The front wheel of a rubber-track unit guides and tensions the track. From its axis, the track's inner face lies at 197 mm radius and the tips of its two rows of guides at 175 mm. From its middle plane, each row's tips span 20 to 36 mm, and the rows stand 34 mm apart at their roots. Fixed seal collars begin 49.5 mm each way and need a 1 mm gap. Each end holds a bronze bush, 42 mm outside and 30 mm long, behind a face-seal housing 74 mm across and 10 mm deep. A blow pushes the wheel back with 51 kN; steering loads its rim sideways with 7 kN, a kerb with 12 kN. Mud gets everywhere. Each year 300 are made.

The wheel is nearly 400 mm across with a thin middle, so turning it from solid would waste most of the steel. I sand-cast it in 42CrMo4, turn rim and hub, harden the rim and grind the bush seats.

A middle rim of 197 mm radius runs between the guides. It tapers from 28 to 22 mm wide, which leaves about 6 mm on each side. Shoulders of 175 mm radius, 72 mm over both, carry nearly the full width of the guides' tips.

A side load at the rim bends the web most at the hub. The web therefore thickens from 8 mm at the rim to 20 mm at the hub. Draft of 5° and fillets of 8 mm suit the sand mould.

Six holes of 70 mm let mud through and save weight, with 48 mm of web between them. The hub is 97 mm long, which gives the seals their gap.

The model, in CadQuery:

```python
"""Idler wheel."""

import math
import cadquery as cq

AXIS_Z = 250  # sprocket and idler; half the track's height
INSIDE_DEPTH = 53
GUIDE_DEPTH = 75
BEAM_HALF = 100
SIDE_T = 6
BEAM_INSIDE = BEAM_HALF - SIDE_T
SLIDE_PLAY = 1.5
SEAL_GAP = 1
LEAD_IN, EDGE_BREAK = 1, 0.5
SEAL_DEPTH = 10
SEAL_CORNER_R = 1
COLLAR_FLOOR = 13
HOUSING_RAMP, HOUSING_RAMP_L, HOUSING_LIP, HOUSING_LIP_AT = 10, 7.5, 0.4, (8.5, 9)  # the housing of a toric face seal, type DO
COLLAR_L = SEAL_DEPTH + COLLAR_FLOOR
IDLER_R, IDLER_SHOULDER_R = AXIS_Z - INSIDE_DEPTH, AXIS_Z - GUIDE_DEPTH
IDLER_RIM_HALF, IDLER_TIP_HALF, IDLER_SHOULDER_HALF, IDLER_BAND_T = 14, 11, 36, 9
IDLER_WEB_T, IDLER_ROOT_T, IDLER_HUB_D, IDLER_BORE, IDLER_FILLET, CAST_DRAFT = 8, 20, 84, 42, 8, 5  # the web thickens toward the hub
IDLER_HOLES, IDLER_HOLE_D, IDLER_HOLE_R = 6, 70, 118
IDLER_SEAL = (55, 70, 74)  # face seal: bore, outside, housing
AXLE_HALF = BEAM_INSIDE - SLIDE_PLAY
ARM_T = 20
ARM_INSIDE = AXLE_HALF - ARM_T
IDLER_HUB_HALF = ARM_INSIDE - COLLAR_L - SEAL_GAP


def mirrored(points):
    """A profile that is the same on both sides of z = 0, from its upper half."""
    return points + [(r, -z) for r, z in reversed(points)]


def ramp_r(housing, z=0):
    """The radius of a face seal's housing, so far above its floor."""
    return housing / 2 - (HOUSING_RAMP_L - z) * math.tan(math.radians(HOUSING_RAMP))


def seal_housing(housing, floor):
    """From the floor to the mouth: the ramp on which the toric rolls, the lip that keeps it in, and a lead-in."""
    lip = housing / 2 - HOUSING_LIP
    return [(r, floor + z) for r, z in ((ramp_r(housing), 0), (housing / 2, HOUSING_RAMP_L), *[(lip, z) for z in HOUSING_LIP_AT], (lip + EDGE_BREAK, SEAL_DEPTH))]


def wheel_bore(half, bore, housing):
    """The bush seat and the seal's housing, from the middle to one end."""
    floor = half - SEAL_DEPTH
    return [(bore / 2, floor - LEAD_IN), (bore / 2 + LEAD_IN, floor), *seal_housing(housing, floor)]


def idler_outline():
    """From the rim to the hub's end."""
    lean, band = math.tan(math.radians(CAST_DRAFT)), IDLER_SHOULDER_R - IDLER_BAND_T
    web, root = IDLER_WEB_T / 2, IDLER_ROOT_T / 2
    return [(IDLER_R, IDLER_TIP_HALF), (IDLER_SHOULDER_R, IDLER_RIM_HALF), (IDLER_SHOULDER_R, IDLER_SHOULDER_HALF),
            (band, IDLER_SHOULDER_HALF), (band - (IDLER_SHOULDER_HALF - web) * lean, web),
            (IDLER_HUB_D / 2 + (IDLER_HUB_HALF - root) * lean, root), (IDLER_HUB_D / 2, IDLER_HUB_HALF)]


def is_web_corner(v):
    return any(abs(abs(v.Center().y) - t / 2) < 0.001 for t in (IDLER_WEB_T, IDLER_ROOT_T))


def is_housing_corner(v):
    return abs(v.Center().x - ramp_r(IDLER_SEAL[2])) < 0.001


profile = mirrored(idler_outline() + wheel_bore(IDLER_HUB_HALF, IDLER_BORE, IDLER_SEAL[2])[::-1])
section = (
    cq.Sketch()
    .polygon(profile + profile[:1])
    .vertices().filter(is_web_corner).fillet(IDLER_FILLET)
    .reset()
    .vertices().filter(lambda v: v.Center().x > IDLER_SHOULDER_R - 0.001).fillet(2)
    .reset()
    .vertices().filter(is_housing_corner).fillet(SEAL_CORNER_R)
    .reset()
)

holes = (
    cq.Workplane("XY")
    .polarArray(IDLER_HOLE_R, 0, 360, IDLER_HOLES)
    .circle(IDLER_HOLE_D / 2)
    .extrude(IDLER_HUB_HALF, both=True)
)

wheel = cq.Workplane("XZ").placeSketch(section).revolve(360, (0, 0, 0), (0, 1, 0)).cut(holes)

result = wheel
```
